- Rear end of a sheet-steel bin that slides forward out of a granulator.
- Datum: x from the machine's middle, z from the floor. Rear face at y 228, where it meets a fixed bulkhead and stops the bin.
- It closes the rear of a trough with inner faces at x ±173, a bottom at z 114.5 and sides up to z 376.
- On its way out it passes under fixed parts: skirts at x ±165 to ±166.5 that reach down to z 350, and ribs at x ±141 to ±151 that reach down to z 360. Between the ribs all is free up to z 378.5. The bin has 1.5 side play.
- A switch key is screwed to its rear face with two M4 screws at x ±8, z 335.
- A handle of 8 mm rod is welded to its front face at x ±60, z 350. It takes half of a full bin, 100 N.
- 200 a year.

A plain end sheet as high as the sides would catch on the skirts and ribs as soon as the bin moved. A low end all across would spill flakes and leave no place for the handle. So only the two upper corners are cut away, outward from x 136 and above z 346. That clears the skirts by 4 in height and the ribs by 5 at the side, or 3.5 with the play taken up. The middle reaches z 373 and carries the handle.

The material is 1.5 mm DC01, laser cut flat, with no bends. It welds to a trough of thin sheet without burning through, and 100 N at the handle is little for it. The lower corners are rounded by 1.5 to lie in the trough's folds. Two 4.5 holes take the key's screws.

The part in CadQuery (millimetres):

```python
"""Bin back."""

import cadquery as cq

CLEAR = {4: 4.5, 5: 5.5, 6: 6.6, 8: 9, 10: 11, 12: 13.5, 14: 15.5}
FLOOR_T = 3
PAD_T = 10
BASE_Z = 100
FLOOR_Z = BASE_Z + PAD_T + FLOOR_T
BULKHEAD_Y = 228
BIN_T = 1.5
BIN_X = 174.5
BIN_TOP = 376
SKIRT_Z = 350
SKIRT_NOTCH_X, SKIRT_NOTCH_Z = 136, SKIRT_Z - 4
BIN_SWITCH_Z = 355
SWITCH_KEY_SCREWS = [(x, -20) for x in (-8, 8)]

x, z, edge = BIN_X - BIN_T, FLOOR_Z + BIN_T, BIN_TOP - 2 * BIN_T
rear = cq.Workplane("XZ", origin=(0, BULKHEAD_Y, 0))

bin_end = (
    rear.polyline([(-x, z), (x, z), (x, edge), (-x, edge)])
    .close()
    .extrude(BIN_T)
    .edges("|Y")
    .edges("<Z")
    .fillet(BIN_T)
)

# notches pass skirts and cradle ribs
notches = (
    rear.pushPoints([(s * (SKIRT_NOTCH_X + BIN_X) / 2, (SKIRT_NOTCH_Z + BIN_TOP) / 2) for s in (-1, 1)])
    .rect(BIN_X - SKIRT_NOTCH_X, BIN_TOP - SKIRT_NOTCH_Z)
    .extrude(BIN_T)
)

screws = (
    rear.pushPoints([(u, BIN_SWITCH_Z + v) for u, v in SWITCH_KEY_SCREWS])
    .circle(CLEAR[4] / 2)
    .extrude(BIN_T)
)

result = bin_end.cut(notches).cut(screws)
```
